Eight sloping joints divide the panels of a robot's cone-shaped cover. Each joint needs a dark strip that hides the gap and marks the edge. That makes sixteen strips a year.

- A joint is 214 mm long and straight, between a four-sided panel and a triangular one. Their outer faces turn by 25.7° across it.
- The panels' edges lie about 1 mm back from the joint line on each side.
- Below the joint's foot the panels run on for about 12 mm, and end under the rim of a light ring's cover.
- The triangular panel is fitted last, and must bring its two strips along; the four-sided panels are in place by then.
- Two joints meet at the head of each triangle, at 54°. A square cap closes the cone there.
- No load but handling and cleaning; indoor air.

Positions are measured along the joint from its foot.

The strip is a shallow angle of 1 mm 5052 sheet, laser-cut with square ends, bent once along its length, trimmed to its taper and powder coated black. The bend is 25.7°, so both legs lie flat on their panels.

Each leg is 7 mm wide. With the panel's edge 1 mm back, about 6 mm is left on the triangular panel for bonding tape. The other leg only laps over its neighbour, so the triangle goes on with both strips.

The strip is 216 mm long: it starts 6 mm before the joint's foot and stops 4 mm short of its head. Near the head, two strips close in on each other at 54°. Full-width legs would touch about 14 mm from the point where the joints meet. Both legs therefore taper to nothing over the last 15 mm, which begins 19 mm from that point. The tapers are sawn and filed after bending: a leg under about 4 mm wide, as over the last 8 mm, would drop into a 6 mm die and stay flat.

CAD program (build123d, mm):

```python
"""Cone rib. The black angle strip over a joint of two panels; the joint runs along x. x = 0 is the strip's lower end, 6 mm before the joint's foot."""

import math
from build123d import *

PLATE = 3
RIB_T = 1
RING_COVERS = 8
CONE_Z = 440
CONE_H = 115
CONE_BASE = 234
CONE_TOP = 58
RIB_LEG, RIB_PAST, RIB_SHORT, RIB_TIP = 7, 6, 4, 15
CAP_Z = CONE_Z + CONE_H
ONWARD = (Align.CENTER, Align.MIN)


def sin(a):
    return math.sin(math.radians(a))


def cos(a):
    return math.cos(math.radians(a))


def tan(a):
    return math.tan(math.radians(a))


def bend_radius(t):
    return 4 if t == PLATE else t


def bend(edge, width, angle, t):
    """An edge bend. edge lies on the sheet's underside with y pointing off it; gives the like plane of the flange beyond."""
    centre = edge.origin + edge.z_dir * (bend_radius(t) + t if angle > 0 else -bend_radius(t))
    with BuildSketch(Plane(edge.origin, edge.x_dir, -edge.y_dir), mode=Mode.PRIVATE) as section:
        Rectangle(width, t, align=ONWARD)
    revolve(section.sketch, Axis(centre, edge.x_dir * math.copysign(1, angle)), abs(angle))
    about = Axis((0, 0, 0), edge.x_dir)
    return Plane(centre + (edge.origin - centre).rotate(about, angle), edge.x_dir, edge.z_dir.rotate(about, angle))


def edge_at(x, y, way):
    """The edge of a flat sheet through x, y that looks along way."""
    return Plane((x, y, 0), (way[1], -way[0], 0), (0, 0, 1))


RIGHT = (1, 0, 0)
CONE_HALF = CONE_BASE * tan(180 / RING_COVERS)


def slope(top):
    """Angle, length and outer face of a cone panel that rises to this distance from the axis."""
    angle = math.degrees(math.atan2(CONE_H, CONE_BASE - top))
    return angle, CONE_H / sin(angle), Plane((0, -CONE_BASE, CONE_Z), RIGHT, (0, -sin(angle), cos(angle)))


SIDE_SLOPE, SIDE_LENGTH, SIDE_PLANE = slope(CONE_TOP)
CORNER_SLOPE, CORNER_LENGTH, CORNER_PLANE = slope(CONE_TOP * math.sqrt(2))
HIP_FOOT, HIP_HEAD = Vector(CONE_HALF, -CONE_BASE, CONE_Z), Vector(CONE_TOP, -CONE_TOP, CAP_Z)
HIP_ANGLE = SIDE_PLANE.z_dir.get_angle(CORNER_PLANE.z_dir.rotate(Axis.Z, 45))

length, back = (HIP_HEAD - HIP_FOOT).length + RIB_PAST - RIB_SHORT, RIB_T * tan(HIP_ANGLE / 2)
with BuildPart() as part:
    with BuildSketch():
        Polygon((0, -back), (0, -back - RIB_LEG), (length - RIB_TIP, -back - RIB_LEG), (length, -back), align=None)
    extrude(amount=RIB_T)
    with BuildSketch(bend(edge_at(length / 2, -back, (0, 1)), length, -HIP_ANGLE, RIB_T)):
        Polygon((-length / 2, 0), (length / 2, 0), (length / 2 - RIB_TIP, RIB_LEG), (-length / 2, RIB_LEG), align=None)
    extrude(amount=RIB_T)

result = part.part
```
